- The part closes the lower end of a turntable's oil-filled bearing and carries the platter's weight.
- Datum: lower end face of the aluminium housing, 28 mm outside; heights upward.
- Housing bore: M22 x 1 from 0 to 11.5 mm, plain 21 mm bore to 13 mm, then tapering to a smooth 20 mm bore from 14 mm up.
- The bronze sleeve above begins at 19 mm.
- A loose plastic pad, 11.8 mm across and 3 mm thick, must lie with its underside at 11.5 mm. A 9 mm steel ball turns on it, centred at 18.5 mm.
- Load: 116 N downward, steady.
- A stone slab lies 6 mm below the datum.
- It must hold oil for years and come out for cleaning.
- Yearly need: 200.

The cap must seal, locate the pad and unscrew again. Brass turns cleanly and runs well in an aluminium thread. Eight millimetres of M22 x 1 carry 116 N at well under 1 MPa.

The seal sits above the thread, so oil never reaches it. A 19.9 mm nose enters the smooth bore and has a groove 2 mm wide with a 17.6 mm root. A 17 x 1.5 mm O-ring is squeezed there from 1.5 to 1.2 mm.

The nose ends at 18 mm, 1 mm short of the sleeve. Its 12 mm pocket is 6.5 mm deep, which puts the pad at the right height and keeps it central. The 27 mm head is only 3 mm thick and leaves 3 mm above the slab. Two 3 mm holes, 16 mm apart, take a pin spanner.

The part in CadQuery (millimetres):

```python
"""Thrust cap."""

import cadquery as cq

SLEEVE_D = 20
HOUSING_D = 28
CAP_THREAD = 22
CAP_GRIP = 10
CAP_L = 18
CAP_HEAD = 3
SEAL_Z = 15.5
PAD_D = 12
PAD_SINK = 6.5
CAP_HOLES = [(-8, 0), (8, 0)]  # for a pin spanner

nose = SLEEVE_D - 0.1
head_r = (HOUSING_D - 1) / 2
thread_r = CAP_THREAD / 2
nose_r = nose / 2

# M22 x 1, with the groove of a 17 x 1.5 O-ring
cap = (
    cq.Workplane("XZ")
    .polyline([
        (0, -CAP_HEAD),
        (head_r - 0.5, -CAP_HEAD),
        (head_r, -CAP_HEAD + 0.5),
        (head_r, 0),
        (20.5 / 2, 0),
        (20.5 / 2, 2),
        (thread_r, 2),
        (thread_r, CAP_GRIP - 0.7),
        (thread_r - 0.7, CAP_GRIP),
        (nose_r, CAP_GRIP),
        (nose_r, SEAL_Z - 1),
        (17.6 / 2, SEAL_Z - 1),
        (17.6 / 2, SEAL_Z + 1),
        (nose_r, SEAL_Z + 1),
        (nose_r, CAP_L - 0.4),
        (nose_r - 0.4, CAP_L),
        (PAD_D / 2, CAP_L),
        (PAD_D / 2, CAP_L - PAD_SINK),
        (0, CAP_L - PAD_SINK),
    ])
    .close()
    .revolve(360, (0, 0, 0), (0, 1, 0))
)
holes = (
    cq.Workplane("XY", origin=(0, 0, -CAP_HEAD))
    .pushPoints(CAP_HOLES)
    .circle(3 / 2)
    .extrude(3)
)

result = cap.cut(holes)
```
